A toy dinosaur's arm swings about ±27° as it walks. This part sits inside the shoulder, is pushed by a link and carries the arm outside the body.

All positions are on the shoulder axis, in mm from the toy's mid-plane:
- A fixed 4 mm post ends at 24; its thrust face is at 18.4.
- The link's eye, 3.84 bore, lies from 22 to 25, with its centre 8 from the axis.
- The body wall's inner face is near 26.9. Its split bearing hole is 8.24 in diameter.
- The arm has a hexagon socket, 6.04 across flats, from 30.8 to 37.1. One corner points toward the link's eye. A 2.2 × 8 tapping screw comes in through the socket's 1.6 thick floor.

If a child holds the arm in mid swing, the link pushes with up to 37 N. A pull of 67 N on the arm must not draw it out. Two per toy: 200,000 a year.

The part is a stepped shaft with a lever at its inner end, moulded in one piece. Acetal lets it turn on the post and in the body wall without bushes.

The lever is 3.2 mm thick and carries a 3.6 mm pin for the link. At 37 N, acting 1.7 mm above the lever, the pin sees 63 N mm / 4.6 mm³ = 14 MPa.

From there a shaft of about 9 mm runs out to 26.2 mm, just inside the body wall, and then steps down to 8 mm for the bearing. The step is larger than the hole by 0.4 mm all round. A pull on the arm is meant to end there, against the wall, and the 67 N should be tested on this narrow edge.

Outside, a 6 mm hexagon turns the arm. The screw bites in a 7.4 mm deep pilot in its end. The post's bore stops 1.4 mm short of that pilot, so the two holes do not meet.

The part in FreeCAD (millimetres):

```python
"""Arm lever."""

import math
import FreeCAD as App
import Part
from FreeCAD import Vector

WALL = 1.6
DRAFT = 1.0
FINE = 0.6
PLAY = 0.24
LEAD = 0.3  # lead-in chamfer
PILOT = 1.76
PILOT_DEEP = 7.4
LEVER_Z, KEY = (18.6, 21.8), 6
ARM_COLLAR = (9, 26.2)  # diameter and face: it lies behind the torso's wall
ARM_LEVER = 8
LINK_PINS = (4.6, 3.6)
LINK_T = 3
LINK_ARM_Z = 22
ARM_HUB = 8
ARM_POST = 4
ARM_Y = 30.3
ARM_FACE = 41.3
DOME_SKIRT = 2.6


def bearing(start, end):
    return math.atan2(end[1] - start[1], end[0] - start[0])


def inset(points, by):
    """A convex counterclockwise polygon with every side moved inward; a third number is the corner's radius."""
    out = []
    for k, p in enumerate(points):
        a, b = bearing(points[k - 1], p), bearing(p, points[(k + 1) % len(points)])
        move = by / (1 + math.cos(b - a))
        out.append((p[0] - move * (math.sin(a) + math.sin(b)), p[1] + move * (math.cos(a) + math.cos(b)), p[2] - by))
    return out


def contour(points, z):
    """A closed wire at height z through the points, with their corner radii."""
    runs = []
    for k, p in enumerate(points):
        here, r = Vector(p[0], p[1], z), p[2]
        before, after = points[k - 1], points[(k + 1) % len(points)]
        a = (Vector(before[0], before[1], z) - here).normalize()
        b = (Vector(after[0], after[1], z) - here).normalize()
        half = a.getAngle(b) / 2
        middle = (a + b).normalize()
        runs.append((here + a * (r / math.tan(half)), here + middle * (r / math.sin(half) - r), here + b * (r / math.tan(half))))
    edges = []
    for run, after in zip(runs, [*runs[1:], runs[0]]):
        edges.append(Part.Arc(*run).toShape())
        edges.append(Part.LineSegment(run[-1], after[0]).toShape())
    return Part.Wire(edges)


def slab(points, z0, z1, draft=DRAFT):
    """The outline at z0, extruded to z1; it narrows on the way by the draft."""
    far = inset(points, (z1 - z0) * math.tan(math.radians(draft)))
    return Part.makeLoft([contour(points, z0), contour(far, z1)], True, True)


def oblong(length, wide, wide_b):
    """The outline of a bar along X from the origin, with rounded ends."""
    a, b = wide / 2, wide_b / 2
    return [(-a, a, 0.47 * wide), (-a, -a, 0.47 * wide), (length + b, -b, 0.47 * wide_b), (length + b, b, 0.47 * wide_b)]


def post(x, d, z0, z1):
    """A post from z0 with a lead-in at its tip z1."""
    shaft = Part.makeCylinder(d / 2, z1 - LEAD - z0, Vector(x, 0, z0))
    tip = Part.makeCone(d / 2, d / 2 - LEAD, LEAD, Vector(x, 0, z1 - LEAD))
    return shaft.fuse(tip)


def bore(d, z0, z1, draft):
    """A hole from its mouth z0, which has a lead-in, to z1."""
    way, deep = math.copysign(1, z1 - z0), abs(z1 - z0)
    axis = Vector(0, 0, way)
    mouth = Part.makeCone(d / 2 + LEAD, d / 2, LEAD, Vector(0, 0, z0), axis)
    hole = Part.makeCone(d / 2, d / 2 - deep * math.tan(math.radians(draft)), deep - LEAD, Vector(0, 0, z0 + way * LEAD), axis)
    return mouth.fuse(hole)


def pilot(z0, way, deep=PILOT_DEEP, d=PILOT):
    """The hole in which a tapping screw cuts its thread."""
    return bore(d + 0.06, z0, z0 + way * deep, 0.5)


def hexagon(flats, z):
    r = flats / math.sqrt(3)
    corners = [Vector(r * math.cos(math.radians(60 * k)), r * math.sin(math.radians(60 * k)), z) for k in range(6)]
    return Part.Face(Part.makePolygon([*corners, corners[0]]))


(low, high), (collar, face) = LEVER_Z, ARM_COLLAR
end = ARM_FACE - DOME_SKIRT - WALL

lever = Part.makeCone(collar / 2 + 0.08, collar / 2, face - low, Vector(0, 0, low))
lever = lever.multiFuse([
    Part.makeCone(ARM_HUB / 2 + 0.03, ARM_HUB / 2 - 0.02, ARM_Y + 0.4 - face, Vector(0, 0, face)),
    slab(oblong(ARM_LEVER, 7.4, 6.2), low, high),
    hexagon(KEY, ARM_Y).extrude(Vector(0, 0, end - ARM_Y)),
    post(ARM_LEVER, LINK_PINS[1], high, LINK_ARM_Z + LINK_T + 0.2),
]).removeSplitter()
lever = lever.cut(bore(ARM_POST + PLAY, low, end - PILOT_DEEP - 1.4, FINE))
lever = lever.cut(pilot(end, -1))

result = lever.removeSplitter()
Part.show(result)
```
